- Right-hand grip of pruning shears, which also hangs them on a 3 mm nail at the tail end. Outdoor use.
- Datum: pivot at (0, 0), y toward the tips, z toward the front; shears closed.
- Inside it: a steel tang, z = 0 to 3.4, from y = -23 to -142, notched twice on its inner edge. Its 5 mm wide tongue points along -x at y = -44 and ends at x = 7.
- Spring: 14 mm outside, 12 mm inside, axis along x at y = -44, z = 0; its end rests at x = 14.25 with up to 18 N.
- After 1.5° more closing, half of it by each handle, a stop 11 mm across on the other handle arrives at x = 4.5 on that axis, with 680 N.
- The other grip's inner side lies at x = -8 at y = -97, -16 at -124 and -21 at -133. Leave room for fingers.
- A thumb lever moves in front of the plate, above a line from (1, -27) to (16, -24).
- Squeeze: 300 N at y = -100. Quantity: 200,000 a year.

Polypropylene is injection moulded round the finished tang. It needs no fasteners, and the notches hold it lengthwise.

The grip is about 12 mm thick at the top and 9.6 mm at the tail, with its middle on the tang. Round the spring it swells to about 17 mm, to enclose a 14.6 mm pocket. The peg in the pocket guides the spring and is the closing stop. It tapers from 11.6 to 11 mm, encloses the steel tongue, and has a slot that keeps the plastic behind the pocket from getting too thick.

For hanging, a flat ear 4.9 mm thick widens the tail on its inner side, with a hole that is 7.5 mm at its narrowest. The head of a 3 mm nail is about 7 mm across and wouldn't go through a 3.5 mm hole, which fits only the shank. The ear is wide enough to leave about 2 mm of plastic round the hole. Its edge runs roughly parallel to the other grip, which leaves room for fingers. A drop-shaped rib runs along it and ends about 2 mm short of the hole.

All holes across the handle widen by 1° from the parting to both faces, so the pins draw out. The 2 mm hole is where pins hold the tang steady during moulding.

CAD program (FreeCAD, mm):

```python
"""Hook handle."""

import FreeCAD as App
import Part
from FreeCAD import Vector
from math import cos, exp, radians, sin, tan


SQUEEZE = 1.5
HOOK_T = 3.4
SPRING_X = 4.5
SPRING_Y = -44
SPRING_L = 19.5
POCKET_D, PEG_ROOT_D, PEG_TIP_D, PEG_R = 14.6, 11.6, 11, 0.4  # the pegs are the closing stop
TONGUE_W, TONGUE_COVER = 5, 2.5  # a tongue of each tang stiffens its peg
CORE_W, CORE_T, CORE_Z, CORE_DEPTH = 7.8, 2.4, 2.2, 6  # a slot beside the tongue thins the wall behind the pocket's floor
HOOK_ROUND = 0.3  # the die rounds the hook's front; its cutting side stays sharp


def tongue(side, root):
    """The corners of the tongue of the left (-1) or right (1) tang, whose edge lies at x = root."""
    tip, half = SPRING_X + side * TONGUE_COVER, side * TONGUE_W / 2
    return [(x, SPRING_Y + y, 1.8) for x, y in ((root, half), (tip, half), (tip, -half), (root, -half))]


HOOK_TANG = [(12.2, -32.2, 2), (16, -35.8, 5), *tongue(1, 16), (14.4, -62, 60), (11.2, -91, 2), (12.8, -94, 2), (10.4, -96.5, 2),
             (8, -110, 2), (9.2, -113, 2), (6.8, -115.5, 2), (4, -128, 30), (2.8, -141, 1.8), (6.8, -142, 1.8), (10, -133.5, 30),
             (19.4, -97, 200), (24.6, -52, 100), (24.2, -34, 20), (21, -24, 0.8)]
HOOK = [(12.6, 7.2, 6), (8, -20.3, 8), *HOOK_TANG, (23, -23, 0.5)]  # the tang and the root of the hook
GRIP_T, TAIL_T, TAIL_Y = 12, 9.6, -145  # about the middle of each tang
SEAT_T, SWELL_X, SWELL_Y = 17.3, 15, 7  # the crowns swell over the spring's pocket and fade within these distances
DRAFT, CREASE = 1, 78  # a flank turns through CREASE degrees from the rim to the crown
HOOK_GRIP = [(9.3, -32.6, 10.4, -33.6), (8.3, -33.3, 9.7, -34.3), (8.2, -35.5, 9.6, -36), (8.3, -43, 9.7, -42), (8.2, -50, 9.7, -46),
             (7.8, -52.7, 11, -47.5), (10.2, -53.3, 15, -50), (10.6, -57, 17, -56), (9.8, -68, 16.5, -68), (7.8, -88, 14.5, -88),
             (4, -107, 11, -107), (1, -122, 8.5, -122), (-0.7, -136, 5, -135), (-0.7, -143, 3, -141), (0, -145.2, 3, -143.1),
             (8.2, -145.6, 6, -143.5), (9, -143.3, 6.7, -141.5), (12.3, -135, 9.1, -134.5), (16.2, -122, 12.9, -122), (19.7, -107, 16.5, -107),
             (23.3, -88.5, 20.2, -88.5), (25.9, -68, 22.6, -68), (26.6, -56, 23.3, -56), (26.8, -50.5, 23.5, -50.5), (26.8, -46.5, 23.5, -46.5),
             (26.7, -42.5, 23.5, -42.5), (26.3, -35, 23.4, -37), (24.3, -24.7, 22.7, -27.5), (23.3, -23.3, 22.3, -26.2), (22, -24.2, 21.7, -26)]
EAR = [(6.7, -102, 0), (-12, -144.2, 5.5), (4, -144.9, 0), (13, -104, 0)]
EAR_BACK, EAR_T, EAR_R = -1.7, 4.9, 1.5
RIB_FROM, RIB_TO, RIB_R = (6, -110, 1.5), (-0.9, -130.1, 1.5), (1.8, 3)
HANG_AT, HANG_D = (-3, -138.6), 7.5  # the head of a 3 mm nail goes through
STEADY_D = 2
HOOK_STEADY = (7.6, -132.1)


def outline(corners):
    """A face on the xy plane from corners (x, y, radius)."""
    edges = []
    for i, (x, y, radius) in enumerate(corners):
        corner = Vector(x, y, 0)
        back = (Vector(*corners[i - 1][:2]) - corner).normalize()
        on = (Vector(*corners[(i + 1) % len(corners)][:2]) - corner).normalize()
        half = back.getAngle(on) / 2
        start = corner + back * (radius / tan(half))
        if i:
            edges.append(Part.LineSegment(end, start).toShape())
        else:
            first = start
        end = start
        if radius:
            middle = corner + (back + on).normalize() * (radius / sin(half) - radius)
            end = corner + on * (radius / tan(half))
            edges.append(Part.Arc(start, middle, end).toShape())
    edges.append(Part.LineSegment(end, first).toShape())
    return Part.Face(Part.Wire(edges))


def turned(corners):
    """A solid about z from the corners (r, z, radius) of its half section."""
    section = outline(corners).rotated(Vector(0, 0, 0), Vector(1, 0, 0), 90)
    return section.revolve(Vector(0, 0, 0), Vector(0, 0, 1), 360)


def make_hook():
    hook = outline(HOOK).extrude(Vector(0, 0, HOOK_T))
    return hook.makeFillet(HOOK_ROUND, [e for e in hook.Edges if e.BoundBox.ZMin > HOOK_T / 2])


def crown_height(x, y, side, middle):
    """z of a handle's front (1) or back (-1) crown."""
    plain = middle + side * (GRIP_T + (TAIL_T - GRIP_T) * ((y - SPRING_Y) / (TAIL_Y - SPRING_Y)) ** 2) / 2
    swell = exp(((SPRING_L / 2) ** 2 - (x - SPRING_X) ** 2) / SWELL_X ** 2 - ((y - SPRING_Y) / SWELL_Y) ** 2)
    return plain + (side * SEAT_T / 2 - plain) * swell


def pole_spline(poles):
    """The cubic B-spline of these poles, with evenly spaced knots."""
    last = len(poles) - 3
    spline = Part.BSplineCurve()
    spline.buildFromPolesMultsKnots(poles, [4] + [1] * (last - 1) + [4], [float(k) for k in range(last + 1)], False, 3)
    return spline


def grip(rows, middle):
    """A handle's body: its flanks round over from the rim to a crown on each side, which is straight across."""
    half, crease, faces = len(rows) // 2, radians(CREASE), []
    for side in (-1, 1):
        sections = []
        for step in range(5):
            inward, rise = (1 - cos(crease * step / 4)) / (1 - cos(crease)), sin(crease * step / 4) / sin(crease)
            points = [Vector(*r[:2]) * (1 - inward) + Vector(*r[2:]) * inward
                      + Vector(0, 0, rise * crown_height(*r[2:], side, middle)) for r in rows]
            tail = (points[half - 1] + points[half]) * 0.5
            inner, outer = (pole_spline([*way[:half], tail]) for way in (points, points[::-1]))
            sections.append(Part.Wire([inner.toShape(), outer.toShape(), Part.LineSegment(points[-1], points[0]).toShape()]))
        # the crown isn't flat, so the loft stays open at its ends
        faces += [*Part.makeLoft(sections, False, False, False, 8).Faces, inner.makeRuledSurface(outer).toShape()]
    skin = Part.makeCompound(faces)
    skin.sewShape()
    return Part.Solid(skin.Shells[0])


def core_slot(x, radius):
    """The core's outline at x, with ends of this radius."""
    half = (CORE_W - CORE_T) / 2

    def at(y, z):
        return Vector(x, SPRING_Y + y, z - CORE_Z)

    return Part.Wire([
        Part.LineSegment(at(-half, -radius), at(half, -radius)).toShape(),
        Part.Arc(at(half, -radius), at(half + radius, 0), at(half, radius)).toShape(),
        Part.LineSegment(at(half, radius), at(-half, radius)).toShape(),
        Part.Arc(at(-half, radius), at(-half - radius, 0), at(-half, -radius)).toShape(),
    ])


def spring_seat():
    """The pocket, run out toward the other handle, its peg, and the core that hollows both peg and wall."""
    floor = App.Placement(Vector(SPRING_X + SPRING_L / 2, SPRING_Y, 0), App.Rotation(Vector(0, 1, 0), -90))
    reach, half, lean = 3 * SPRING_L, SPRING_L / 2, SQUEEZE / 2
    pocket = turned([(0, 0, 0), (POCKET_D / 2, 0, 0.3), (POCKET_D / 2 + reach * tan(radians(DRAFT)), reach, 0), (0, reach, 0)])
    pocket.Placement = floor
    post = turned([(0, 0, 0), (PEG_ROOT_D / 2 + PEG_R, 0, 0), (PEG_ROOT_D / 2, PEG_R / 2, PEG_R), (PEG_TIP_D / 2, half, 0), (0, half, 0)])
    post.Placement = floor
    tip = Part.makeBox(20, 200, 200, Vector(SPRING_X - 20, -100, -100))
    tip = tip.rotated(Vector(0, 0, 0), Vector(0, 0, 1), lean)  # squeezed shut, the two tips meet flat

    length = half + CORE_DEPTH
    core = Part.makeLoft([core_slot(SPRING_X, CORE_T / 2),
                          core_slot(SPRING_X + length, CORE_T / 2 - length * tan(radians(DRAFT / 2)))], True, True)
    core = core.makeFillet(CORE_T / 4, [e for e in core.Edges if e.BoundBox.XMin > SPRING_X + half])

    peg = post.cut(tip)
    peg = peg.makeFillet(PEG_R, [e for e in peg.Edges if e.BoundBox.XMax < SPRING_X + half / 2])
    return pocket, peg, core


def core_pins(at, d):
    """A drafted hole from each side, narrowest at the parting."""
    length = SEAT_T / 2
    pin = turned([(0, -length, 0), (d / 2 + length * tan(radians(DRAFT)), -length, 0), (d / 2, 0, 0),
                  (d / 2 + length * tan(radians(DRAFT)), length, 0), (0, length, 0)])
    return pin.translated(Vector(*at))


def hook_grip():
    """The hook handle with its ear and rib, without tang and spring seat."""
    way = Vector(*RIB_TO) - Vector(*RIB_FROM)
    end = way.Length + RIB_R[1]
    rib = turned([(0, 0, 0), (RIB_R[0], 0, 0), (RIB_R[1], end, RIB_R[1] - 0.6), (0, end, 0)])
    rib.Placement = App.Placement(Vector(*RIB_FROM),
                                  App.Rotation(way.cross(Vector(0, 0, -1)), Vector(0, 0, 1), way, "ZXY"))
    ear = outline(EAR).translated(Vector(0, 0, EAR_BACK)).extrude(Vector(0, 0, EAR_T))
    ear = ear.makeFillet(EAR_R, [e for e in ear.Edges if e.BoundBox.ZLength < EAR_T / 2])
    return (
        ear.fuse(rib)
        .fuse(grip(HOOK_GRIP, HOOK_T / 2))
        .cut(core_pins(HOOK_STEADY, STEADY_D))
        .cut(core_pins(HANG_AT, HANG_D))
    )


plate = make_hook()
body = hook_grip()
pocket, peg, core = spring_seat()

result = body.cut(pocket).fuse(peg).cut(core).cut(plate)
Part.show(result)
```
